In the fork of a robot's wrist, a fixed ring must hold a ball bearing and the toothed ring of an oil-filled gear set in line within 0.025 mm, and keep the oil in. Measured outward from the tilting body's side face, the 60 × 78 × 10 mm bearing spans −11 to −1 mm with a shim of about 0.3 mm behind it, inside a turning wall of 88.4 mm bore; the gear set's flexing cup, 81.2 mm across, begins at 2.2 mm; the fork has a 92 mm bore up to a 115 mm seat at 9 mm, with twelve M4 threads on a 100 mm circle; and the toothed ring, 110 mm across with matching holes, lies from 13 to 22 mm, followed by a cap with a 110 mm pilot and O-ring. Expect 3 kN on the bearing in motion, 210 N m on the toothed ring, and 300 pieces a year.

Between the shim and the flexing cup there are only 2.9 mm, so the shoulder behind the bearing is just 1 mm thick. I turn the ring from hardened and tempered 42CrMo4, which is strong in such thin sections and expands like the bearing.

The nose is 88 mm outside and runs 0.2 mm clear of the turning wall. A groove in it takes an X-ring against that wall, with 3.5 mm of steel left over the bearing. The 92 mm barrel centres the housing in the fork, and an O-ring groove seals it there.

A 114 mm flange, 4 mm thick under the screws, lies on the fork's seat. Twelve 4.5 mm holes let the same screws clamp cap, toothed ring and housing. The torque is 210 / 0.05 = 4.2 kN, or 350 N a screw, held by friction. Neither O-ring guards the screw holes, so both faces of the toothed ring get liquid gasket between the teeth and the holes; without it, oil creeps out along the screws. The 110 mm bore runs on to 25.5 mm, so it centres the cap as well. Bearing seat and outer pilots are turned in one chucking. The 110 mm bore opens the other way and needs a second, in which the barrel is clocked to run true within 0.01 mm.

CAD program (CadQuery, mm):

```python
"""Gear housing."""

import cadquery as cq

CLEAR = {3: 3.4, 4: 4.5, 5: 5.5, 6: 6.6, 8: 9, 10: 11, 12: 13.5, 16: 17.5}
PLAY = 0.04
LEAD = 0.8  # lead-in of seats and pilots
FLOAT = 0.3  # room for the shim behind the bearing

SET_D = 110
SET_H = 22
SPLINE_T = 9
SET_CIRCLE = (100, 12, 15)  # diameter, count, first angle
BEARING_5 = (60, 78, 10)
BEARING_5_Z = -11
HOUSING_NOSE, HOUSING_BARREL, HOUSING_BORE, HOUSING_D, HOUSING_TOP = 88, 92, 86, 114, 25.5
HOUSING_FLANGE = (9, SET_H - SPLINE_T)  # from, to
NOSE_RING = (85, 2, -6)
BARREL_RING = (89.5, 1.5, 5.5)
KEEPER = (74, 95)


def turned(profile):
    """A profile (radius, height) revolved about z."""
    return cq.Workplane("XZ").polyline(profile).close().revolve(360, (0, 0, 0), (0, 1, 0))


def groove_width(cord):
    return round(1.35 * cord, 1)


def round_groove(bore, cord, z):
    """For an O-ring round a shaft."""
    return turned([(bore / 2 + r, z + side * groove_width(cord) / 2) for r, side in ((0, -1), (cord, -1), (cord, 1), (0, 1))])


HOUSING_END, HOUSING_LIP, BARREL_5_R = BEARING_5_Z + 0.2, BEARING_5_Z + BEARING_5[2] + FLOAT, (HOUSING_BARREL - PLAY) / 2
HOUSING_OUTSIDE = [(HOUSING_NOSE / 2 - LEAD, HOUSING_END), (HOUSING_NOSE / 2, HOUSING_END + LEAD), (HOUSING_NOSE / 2, 1), (BARREL_5_R - 0.5, 1), (BARREL_5_R, 1.5), (BARREL_5_R, HOUSING_FLANGE[0]),
                   (HOUSING_D / 2, HOUSING_FLANGE[0]), (HOUSING_D / 2, HOUSING_TOP)]
HOUSING_INSIDE = [(SET_D / 2 + 0.5, HOUSING_TOP), (SET_D / 2, HOUSING_TOP - 0.5), (SET_D / 2, HOUSING_FLANGE[1]), (HOUSING_BORE / 2, HOUSING_FLANGE[1]), (HOUSING_BORE / 2, HOUSING_LIP + 3.5),
                  (HOUSING_BORE / 2 - 2.5, HOUSING_LIP + 1), (KEEPER[0] / 2, HOUSING_LIP + 1)]
HOUSING_SOCKET = [(KEEPER[0] / 2, HOUSING_LIP), (BEARING_5[1] / 2, HOUSING_LIP), (BEARING_5[1] / 2, HOUSING_END + 0.5), (BEARING_5[1] / 2 + 0.5, HOUSING_END)]

part = turned(HOUSING_OUTSIDE + HOUSING_INSIDE + HOUSING_SOCKET)
for sizes in (NOSE_RING, BARREL_RING):
    part = part.cut(round_groove(*sizes))

set_d, set_count, set_first = SET_CIRCLE
result = (
    part.copyWorkplane(cq.Workplane("XY", origin=(0, 0, HOUSING_FLANGE[1])))
    .polarArray(set_d / 2, set_first, 360, set_count)
    .hole(CLEAR[4])
)
```
